- Carries a butterfly valve's disc and turns it through 90°, 50,000 times each way.
- Heights z are from the pipe's axis.
- Disc: 14 mm square socket with 2.5 mm corner radii, z = −39 to −10.5; 18 mm bore above that.
- Bushes: 14 mm bore at z = −63.5 to −48.5; 18 mm bore at 48.5 to 68.5 and at 109.5 to 129.5.
- The body has a 21 mm recess from z = 130 to 139. A plate with an 18.5 mm hole is screwed over it, up to 144.5. The last water seal belongs here.
- Actuator: 14 mm square socket, z = 145 to 160.
- Loads: 8.0 kN from the shut disc, shared about equally by the bushes on either side of it; up to 121 N m of torque.
- The stem goes in from above and must never blow out. Water at 16 bar and 100 °C.
- Yearly need: 3,000.

Half the disc's load, 4.0 kN, acts 17 mm from the middle of the foot bush: 4,000 × 17 / 267 = 255 MPa in bending. A torque of 121 N m shears the squares with about 121,000 / (0.208 × 13.85³) = 219 MPa. Hardened 420 stainless carries both and resists the water. The stem is turned from bar, its flats are milled and its running faces ground.

From the foot up, it steps from 13.95 to 16.5, 17.95 and 20.85 mm, so it drops in from above. The 20.85 mm part is a collar, which the screwed plate traps with 0.3 mm above it. Water pushing on it gives 1.6 × 346 = 554 N. An O-ring in the collar is the last seal.

Both squares are 13.85 mm across flats, to slip into 14 mm sockets. The lower one is cut on 16.5 mm, because corners left at 17.95 mm would jam in the disc socket's radii, which are 17.7 mm across.

CAD program (CadQuery, mm):

```python
"""Stem."""

import cadquery as cq


def steps(z, *lengths, lead=0.5):
    """Profile of a stepped shaft that starts at z; each length is (diameter, the z where it ends)."""
    ds, points = [0, *(d for d, _ in lengths), 0], [(0, z)]
    for before, (d, end), after in zip(ds, lengths, ds[2:]):
        points += [(d / 2 - lead, z), (d / 2, z + lead)] if d - before > 2 * lead > 0 else [(d / 2, z)]
        points += [(d / 2, end - lead), (d / 2 - lead, end)] if d - after > 2 * lead > 0 else [(d / 2, end)]
        z = end
    return [*points, (0, z)]


PAD_TOP = 142
SPIGOT_H = 3
SQUARE = 14
RECESS_Z = PAD_TOP - SPIGOT_H
STEM_D = 18
STEM_FOOT_D = 14
STEM_COLLAR_D = 21
DRIVE_D = 16.5
DRIVE_Z = (-37, -9)
FIT = 0.05
STEM_BOTTOM, STEM_COLLAR_Z, STEM_TOP = -65, 131.5, PAD_TOP + 16
STEM = [(STEM_FOOT_D - FIT, DRIVE_Z[0]), (DRIVE_D, DRIVE_Z[1]), (STEM_D - FIT, STEM_COLLAR_Z),
        (STEM_COLLAR_D - 0.15, RECESS_Z - 0.3), (STEM_D - FIT, STEM_TOP)]
STEM_SQUARES, STEM_FLATS = [DRIVE_Z, (PAD_TOP + 2, STEM_TOP)], SQUARE - 0.15  # milled flats slip into broached squares
STEM_GROOVE = (17.7, 133.8, 2.6)  # grooves: root diameter, lower edge, width


def ring(bore, outside, length, z=0):
    return cq.Workplane("XY", origin=(0, 0, z)).circle(outside / 2).circle(bore / 2).extrude(length)


def beyond_flats(across_x, across_y, z0, z1):
    """What is milled off a shaft to leave two or four flats."""
    return (
        cq.Workplane("XY", origin=(0, 0, z0))
        .circle(across_x + across_y)
        .rect(across_x, across_y)
        .extrude(z1 - z0)
    )


stem = cq.Workplane("XZ").polyline(steps(STEM_BOTTOM, *STEM)).close().revolve(360, (0, 0), (0, 1))

root, groove_z, width = STEM_GROOVE
stem = stem.cut(ring(root, root + 12, width, groove_z))

for span in STEM_SQUARES:
    stem = stem.cut(beyond_flats(STEM_FLATS, STEM_FLATS, *span))

result = stem
```
